A motor pod, 42 mm across, sits in the middle of a 66 mm water duct. Its upstream end is an open chamber, 32 mm in bore, filled with potting resin to 3.7 mm below the rim. Please design the closure that leads the water smoothly onto the pod.

The flow reaches about 6 m/s and carries sand and bits of weed that have passed a grille with slots up to 10 mm wide. It presses on the nose with under 30 N. The resin does the sealing. The closure stays on for the life of the motor, and nothing may stand proud of the pod. Its neighbours are anodised aluminium, always wet in use.

Sand at 6 m/s wears soft surfaces, so the nose is 6061-T6, anodised like the motor head it joins. Using the same metal also avoids a galvanic couple under water.

It is a solid of revolution, turned from bar in one chucking. The profile is 26 mm long: a blunt tip out to 20 mm diameter, then a longer arc to the pod's 42 mm. That arc arrives within 2 degrees of the axis, so the water meets no corner at the joint. There is no edge or screw head for weed to catch on.

Behind the shoulder, a spigot of 31.9 mm centres the nose in the 32 mm chamber and leaves a thin glue line. It is 3.5 mm long and so stops 0.2 mm above the resin, which lets the shoulder close on the rim. A small chamfer leads it in.

The model, in build123d:

```python
"""Nose cone."""

from build123d import *

POD_D = 42
CHAMBER_D = 32
NOSE_L, NOSE_SPIGOT = 26, 3.5
NOSE_OUTSIDE = [(0, -NOSE_L), (20, -22, 14.5), (POD_D, 0, 29), (CHAMBER_D - 0.1, 0), (CHAMBER_D - 0.1, NOSE_SPIGOT - 0.5), (CHAMBER_D - 1.1, NOSE_SPIGOT)]


def half_section(points):
    """The half section of a turned piece through (diameter, z); a third number is the radius of the arc that ends there, negative if it bends right."""
    with BuildSketch(Plane.XZ) as section:
        with BuildLine():
            for a, b in zip(points, points[1:] + points[:1]):
                if len(b) > 2:
                    RadiusArc((a[0] / 2, a[1]), (b[0] / 2, b[1]), -b[2])
                else:
                    Line((a[0] / 2, a[1]), (b[0] / 2, b[1]))
        make_face()
    return section.sketch


with BuildPart() as cone:
    revolve(half_section([*NOSE_OUTSIDE, (0, NOSE_SPIGOT)]), Axis.Z)

result = cone.part
```
